- Closes the rear of a printer's base, joins its sheets and carries the sockets. 200 a year.
- Datum: middle of the base's underside, x right seen from the front, z up.
- Floor sheet: z 2, rising at 45° from x ±113 to z 11 at ±104; M4 at x ±25, ±160.
- Side sheets: x ±213.5, top z 70.5; M3 at z 8, 64.
- Deck: z 61.5 to x ±103.6, then 45° up to z 69, flat to ±120; M3 at x ±25.
- Sheet screws enter edgewise, 5 from the outer face.
- At z 36: inlet 47.5 × 27.5 at x 70, M3 20 above and below; RJ45 16.5 × 14.5 at x −190, M3 14 either side; M16 socket at x −70. Sockets need walls under 3.
- Hose clip M5 (3, 47); earth post M4 (205, 13); earth lug M4 (125, 42), on bare metal.
- Load: 100 N on the deck.

Two needs pull apart: screws entering the edges want thick plate, and the sockets want a thin wall. I take 10 mm aluminium plate, cut to outline by laser, and mill three pockets from the inside that leave 2 mm at the sockets.

The edge takes M3 threads 8 mm deep and M4 threads 10 mm deep, on the plate's mid-line. The top edge is cut down to the deck's shape, so the deck rests on it along its width when someone leans there.

The pockets are 32 mm high. The inlet's screws, 40 mm apart, therefore fall outside its pocket and are tapped into the full 10 mm of plate.

The panel is powder coated, except for its threads and a 10 mm spot face, 0.3 mm deep, where the earth lug needs bare metal.

CAD program (FreeCAD, mm):

```python
"""Rear panel."""

import math
import FreeCAD as App
import Part
from FreeCAD import Vector

UP = Vector(0, 0, 1)
FRONT = Vector(0, -1, 0)
REAR = Vector(0, 1, 0)
SIDES = (-1, 1)
PITCH = {2: 0.4, 2.5: 0.45, 3: 0.5, 4: 0.7, 5: 0.8, 6: 1}
CLEAR = {2: 2.2, 2.5: 2.7, 3: 3.4, 4: 4.5, 5: 5.5, 6: 6.6}
BASE_W, BASE_H, FOOT_H = 430, 72, 8
CHANNEL_W, CHANNEL_H = 224, 9
DECK_W, SEAM = CHANNEL_W - 2 * CHANNEL_H, 0.4
SHELL_T = 1.5
SHELL_R = 1.5
PAN_T = 2
PANEL_T = 10
INSIDE_W = BASE_W - 2 * SHELL_T
DECK_LAP = 8  # the shells lie this far over the decks' flanges
SIDE_SCREW_ZS = (8, BASE_H - 8)
REAR_DECK_SCREWS = [s * 25 for s in SIDES]
PAN_SCREWS = [(-160, 0), (-25, CHANNEL_H), (25, CHANNEL_H), (160, 0)]  # x and height over the underside


def moved(points, to):
    return [(x + to[0], y + to[1]) for x, y in points]


CLIP_HOLE = 17
CLIP_X = 20
CLIP_Z = 55
PANEL_EARTH, BARE_D, SPOT_FACE = (125, 50), 10, 0.3
FITTING_Z, PANEL_SKIN, PANEL_POCKET_H, PANEL_POCKETS = 44, 2, 32, [(-209, -171), (-88, -52), (40, 100)]
INLET_X, INLET_CUT, LAN_X, LAN_CUT, LAN_SCREW_X, TRIGGER_X, TRIGGER_HOLE = 70, (47.5, 27.5), -190, (16.5, 14.5), 14, -70, 16.2
EARTH_POST = (205, 21)
INLET_HOLES = [(0, s * 20) for s in SIDES]


def upright(shape):
    """The edges of a prism that run along z."""
    return [e for e in shape.Edges if e.BoundBox.ZLength > 1]


def rounded_box(x, y, z, width, height, depth, radius):
    """A box centred on x and y that stands on z, with its upright edges rounded."""
    box = Part.makeBox(width, height, depth, Vector(x - width / 2, y - height / 2, z))
    return box.makeFillet(radius, upright(box))


def drill(shape, points, z, d, depth):
    """Holes that go down from height z."""
    return shape.cut([Part.makeCylinder(d / 2, depth, Vector(x, y, z), -UP) for x, y in points])


def tap(shape, points, out, d, depth):
    """A blind thread, drilled three pitches deeper."""
    core, floor = (d - PITCH[d]) / 2, depth + 3 * PITCH[d]
    for point in points:
        shape = shape.cut(Part.makeCylinder(d / 2, depth, point, -out))
        shape = shape.cut(Part.makeCylinder(core, floor - depth, point - out * depth, -out))
        shape = shape.cut(Part.makeCone(core, 0, 0.6 * core, point - out * floor, -out))
    return shape


def relief(inset):
    """The corners of the relief underneath, inset into the base, from right to left."""
    x = CHANNEL_W / 2 + inset * math.tan(math.radians(22.5))
    return [(x, inset), (x - CHANNEL_H, inset + CHANNEL_H), (CHANNEL_H - x, inset + CHANNEL_H), (-x, inset)]


DECK_EDGE, DECK_RISE = CHANNEL_W / 2 + DECK_LAP, CHANNEL_H - SHELL_T


def trough(floor, inset):
    """The corners of a deck's floor and slopes, inset from its upper face, from right to left."""
    x, z = DECK_W / 2 + inset * math.tan(math.radians(22.5)), floor - inset
    right = [(x + DECK_RISE, z + DECK_RISE), (x, z)]
    return right + [(-x, z) for x, z in right[::-1]]


def end_panel(deck_screws):
    """Drawn lying; its top edge is let down for the deck and the deck's flanges."""
    x, top, ledge = INSIDE_W / 2, BASE_H - SHELL_T, DECK_EDGE + SEAM
    seat = trough(BASE_H - CHANNEL_H, SHELL_T)
    corners = [(x, PAN_T), (x, top), (ledge, top), (ledge, top - SHELL_T), *seat, (-ledge, top - SHELL_T), (-ledge, top), (-x, top), (-x, PAN_T), *relief(PAN_T)[::-1]]
    outline = Part.makePolygon([Vector(px, py, 0) for px, py in corners + corners[:1]])
    panel = Part.Face(outline).extrude(UP * PANEL_T)
    panel = panel.makeFillet(3, [e for e in upright(panel) if abs(e.CenterOfMass.x) < CHANNEL_W / 2 + PAN_T and abs(e.CenterOfMass.y - top + CHANNEL_H) > 1])
    panel = panel.makeFillet(SHELL_R, [e for e in upright(panel) if abs(e.CenterOfMass.x) > x - 1])
    for s in SIDES:
        panel = tap(panel, [Vector(s * x, z, PANEL_T / 2) for z in SIDE_SCREW_ZS], Vector(s, 0, 0), 3, 8)
    panel = tap(panel, [Vector(sx, top - CHANNEL_H, PANEL_T / 2) for sx in deck_screws], REAR, 3, 8)
    return tap(panel, [Vector(sx, z + PAN_T, PANEL_T / 2) for sx, z in PAN_SCREWS], FRONT, 4, 10)


z = FITTING_Z - FOOT_H
panel = end_panel(REAR_DECK_SCREWS)
for x0, x1 in PANEL_POCKETS:
    panel = panel.cut(rounded_box((x0 + x1) / 2, z, PANEL_SKIN, x1 - x0, PANEL_POCKET_H, PANEL_T, 5.5))
panel = panel.cut(rounded_box(INLET_X, z, 0, *INLET_CUT, PANEL_SKIN, 1.5))  # IEC 60320 C14 inlet with switch
panel = panel.cut(rounded_box(LAN_X, z, 0, *LAN_CUT, PANEL_SKIN, 1.5))  # RJ45
panel = drill(panel, [(TRIGGER_X, z)], PANEL_SKIN, TRIGGER_HOLE, PANEL_SKIN)
panel = drill(panel, [(LAN_X + s * LAN_SCREW_X, z) for s in SIDES], PANEL_SKIN, CLEAR[3], PANEL_SKIN)
panel = drill(panel, moved(INLET_HOLES, (INLET_X, z)), PANEL_T, 3, PANEL_T)
panel = drill(panel, [(CLIP_X - CLIP_HOLE, CLIP_Z - FOOT_H)], PANEL_T, 5, PANEL_T)
panel = drill(panel, moved([EARTH_POST, PANEL_EARTH], (0, -FOOT_H)), PANEL_T, 4, PANEL_T)
panel = drill(panel, moved([PANEL_EARTH], (0, -FOOT_H)), PANEL_T, BARE_D, SPOT_FACE)  # left bare for the earth lug

result = panel
Part.show(result)
```
